Under a router's vacuum table, a duct spreads suction from two hoses along the table. Lengths are from the duct's middle, heights from the underside of the steel deck above it.

- The deck closes the duct's top and is welded to it.
- Two upright bracket plates close its ends, with faces 2,540 apart.
- It passes four more brackets through slots 121 wide and 60.5 deep, with 4 mm corners.
- A divider, 8 thick with 5 mm lower corners, is welded across it at -775.
- Two hose tails are welded underneath at -962 and +1,092. Each has a flange of 90 and a bore of 42.
- Vacuum of 0.8 bar; it must not leak or draw in, and should cost the flow little.
- Fine wood dust may pass through.
- 120 a year.

With the deck as a lid and the brackets as ends, only three walls are left to make. A channel folded from 4 mm S235 gives them with no seam along the bottom that could leak. It is laser cut with its two holes, then folded to the divider's 5 mm corners.

Outside it measures 120 x 60 mm, half a millimetre inside the bracket slots on each side and below. Inside, 112 x 56 mm is about 6,270 mm², four and a half times the bore of one hose tail, so the duct is not the throttle.

The wide bottom wall takes the most from the vacuum. Even if its edges were hinged, 0.08 x 112² / 8 / (4² / 6) gives 47 MPa.

The holes are 44 mm, 2 mm over the tails' bore, so a tail welded slightly off centre still has its whole bore open. The flat between the bends is 102 mm, room for a 90 mm flange and its weld.

The channel is 2,538 mm long. At 2,540 mm, exactly the distance between the end brackets, it would have no play to go in between them. This leaves 1 mm at each end; the end welds close the gaps.

The model, in FreeCAD:

```python
"""Manifold. z = 0 is its underside; the deck's underside, from which the brief measures heights, lies at z = 60."""

import FreeCAD as App
import Part
from FreeCAD import Vector


def row(pitch, count, x=0, y=0):
    return [(x + pitch * (i - (count - 1) / 2), y) for i in range(count)]


def long_edges(shape, length, z):
    """The edges of full length that lie at height z."""
    return [e for e in shape.Edges if abs(e.Length - length) < 1e-4 and abs(e.CenterOfMass.z - z) < 1e-4]


BED_X = 320
TUBE_X = 1027
HOSE_D = 50
BRACKET_PITCH = 510
BRACKETS = 7
BRACKET_T = 10
MANIFOLD_W = 120
MANIFOLD_H = 60
MANIFOLD_T = 4
MANIFOLD_R = 5  # inside bend radius
END_GAP = 1  # play at each end to go in between the brackets; the end welds close it
MANIFOLD_X, MANIFOLD_L = BRACKET_PITCH / 2, (BRACKETS - 2) * BRACKET_PITCH - BRACKET_T - 2 * END_GAP  # from the second bracket to the last, which close its ends

w = MANIFOLD_W / 2
inner = w - MANIFOLD_T
profile = [
    (-w, MANIFOLD_H), (-w, 0), (w, 0), (w, MANIFOLD_H),
    (inner, MANIFOLD_H), (inner, MANIFOLD_T), (-inner, MANIFOLD_T), (-inner, MANIFOLD_H),
]
points = [Vector(-MANIFOLD_L / 2, y, z) for y, z in profile]
manifold = Part.Face(Part.makePolygon(points + points[:1])).extrude(Vector(MANIFOLD_L, 0, 0))
manifold = manifold.makeFillet(MANIFOLD_R + MANIFOLD_T, long_edges(manifold, MANIFOLD_L, 0))
manifold = manifold.makeFillet(MANIFOLD_R, long_edges(manifold, MANIFOLD_L, MANIFOLD_T))

for x, y in row(2 * TUBE_X, 2, BED_X - MANIFOLD_X):
    manifold = manifold.cut(Part.makeCylinder((HOSE_D - 6) / 2, MANIFOLD_T + 2, Vector(x, y, -1)))

result = manifold
Part.show(result)
```
